A sprung slider locks the dust tray of a floor robot. This part holds the slider down on the base and guides it. Datum: floor on the slider's centre line; x away from the tray, z up, mm.

- Slider body: 7.4 wide, x 29.2 to 57, top at z 11. Below z 6.8 it has a flange 14 wide. It moves 3 toward +x.
- Its nose meets the tray at x 25.7. A pull on the tray pushes it sideways, toward -y, with 30 N.
- Coil spring Ø4, axis at z 8.8, seated in the slider at x 45. It needs its other seat at x 61: 3.6 N at rest, 6 N when open. Its free length is 20.5.
- Base bosses Ø4.8, faces at z 11.2, at (38, -12.5) and (59, 12.5), for 2.3 screws.
- Keep x below 28.5 free for the tray's channel.
- 200,000 a year; the spring mustn't need a special tool.

A spring 4.5 mm longer than its room is awkward to fit by hand. So its fixed seat belongs to the cover: the cover comes down behind the loose spring, is pushed toward the tray to squeeze it, and drops onto its bosses. Rings 1.2 mm deep under the ears then hold it while the screws go in.

It is an ABS moulding with a 1.5 mm plate, 0.2 mm above the slider. Two guides reach down from the plate beside the slider's body, with 0.28 mm each, 0.08 of it from the draft of both pieces. The seat is a cross wall 1.5 mm thick. The spring's 6 N acts 2.4 mm below the plate and bends it by only about 4 MPa.

The 30 N pull is harder. The nose overhangs, so the front of one guide gets 30 × 31.3 / 26.8 = 35 N. If 8 mm of its 1.4 mm wall share that, the root sees near 30 MPa. One screw stands close by on that side; the guide is still to be tested.

The model, in build123d:

```python
"""Catch cover."""

import math
from build123d import *

THIN = 1.5  # plate and seat
DRAFT = 1
DEEP_DRAFT = 0.6  # the spring's seat
CLEAR_D = 2.6
BOSS_D, EAR_D, EAR_RING = 4.8, 7.6, 1.2  # a ring under each ear drops over its boss
CATCH_Y = -56
CATCH_FROM_X = 29.2
CATCH_TO_X = 57
CATCH_SEAT_X = 45
CATCH_W = 7.4
CATCH_FLANGE_W = 14
CATCH_MID_Z = 6.8
CATCH_TOP_Z = 11
CATCH_SPRING_L = 16
CATCH_EARS = [(38, CATCH_Y - 12.5), (59, CATCH_Y + 12.5)]
CATCH_COVER_Z = CATCH_TOP_Z + 0.2


def lean(height, draft=DRAFT):
    return height * math.tan(math.radians(draft))


ON = (Align.CENTER, Align.CENTER, Align.MIN)
CUT = Mode.SUBTRACT


def oblong(x0, x1, y0, y1, r=0, within=None):
    """A rectangle with corners of radius r, cut to a circle about the origin if within is its radius."""
    with BuildSketch() as outline:
        with Locations(((x0 + x1) / 2, (y0 + y1) / 2)):
            RectangleRounded(abs(x1 - x0), abs(y1 - y0), r) if r else Rectangle(abs(x1 - x0), abs(y1 - y0))
        if within:
            Circle(within, mode=Mode.INTERSECT)
    return outline.sketch


def tabs(places, toward, width=EAR_D):
    """Round-ended tabs from each place to the point that toward gives for it."""
    with BuildSketch() as outline:
        for place in places:
            a, b = Vector(place), Vector(toward(*place))
            with Locations((a + b) / 2):
                SlotCenterToCenter((b - a).length, width, rotation=math.degrees(math.atan2((b - a).Y, (b - a).X)))
    return outline.sketch


def rise(outline, z0, z1, mode=Mode.ADD, draft=DRAFT):
    """Extrudes an outline from z0 to z1, up or down; it narrows toward z1 by the draft."""
    prism = extrude(outline, abs(z1 - z0), dir=(0, 0, 1), taper=draft, mode=Mode.PRIVATE)
    add((prism if z1 > z0 else prism.mirror(Plane.XY)).moved(Location((0, 0, z0))), mode=mode)


def pegs(places, d, z0, z1, mode=Mode.ADD, draft=DRAFT):
    """Round posts or holes, d across at z0, that narrow toward z1 by the draft."""
    high = abs(z1 - z0)
    with Locations(*[Location((x, y, z0), (0 if z1 > z0 else 180, 0, 0)) for x, y in places]):
        if draft:
            Cone(d / 2, d / 2 - lean(high, draft), high, align=ON, mode=mode)
        else:
            Cylinder(d / 2, high, align=ON, mode=mode)


def ears(places, z):
    """Screw holes in a plate that lies at z, each with a ring beneath that locates on its boss."""
    pegs(places, EAR_D - 0.2, z, z - EAR_RING, draft=0)
    pegs(places, BOSS_D + 0.4, z - EAR_RING, z, CUT, 5)
    pegs(places, CLEAR_D, z, z + THIN, CUT, 0)


seat, half = CATCH_SEAT_X + CATCH_SPRING_L, CATCH_W / 2 + 0.2
end = seat + 3
places = [(x, y - CATCH_Y) for x, y in CATCH_EARS]
with BuildPart() as cover:
    rise(oblong(CATCH_FROM_X, CATCH_TO_X - 5, -CATCH_FLANGE_W / 2 - 1, CATCH_FLANGE_W / 2 + 1, 1), CATCH_COVER_Z, CATCH_COVER_Z + THIN, draft=0)
    rise(oblong(CATCH_FROM_X + 5, end, -half - THIN, half + THIN, 1), CATCH_COVER_Z, CATCH_COVER_Z + THIN, draft=0)
    rise(tabs(places, lambda x, y: (x, 0)), CATCH_COVER_Z, CATCH_COVER_Z + THIN, draft=0)
    for side in 1, -1:  # guides
        rise(oblong(CATCH_FROM_X + 1, end - 1, side * half, side * (half + THIN - 0.1)), CATCH_COVER_Z, CATCH_MID_Z + 0.2)
    rise(oblong(seat - 0.04, seat + THIN, -half - 0.7, half + 0.7), CATCH_COVER_Z, CATCH_MID_Z - 0.6, draft=DEEP_DRAFT)  # seat of the spring
    ears(places, CATCH_COVER_Z)

result = cover.part
```
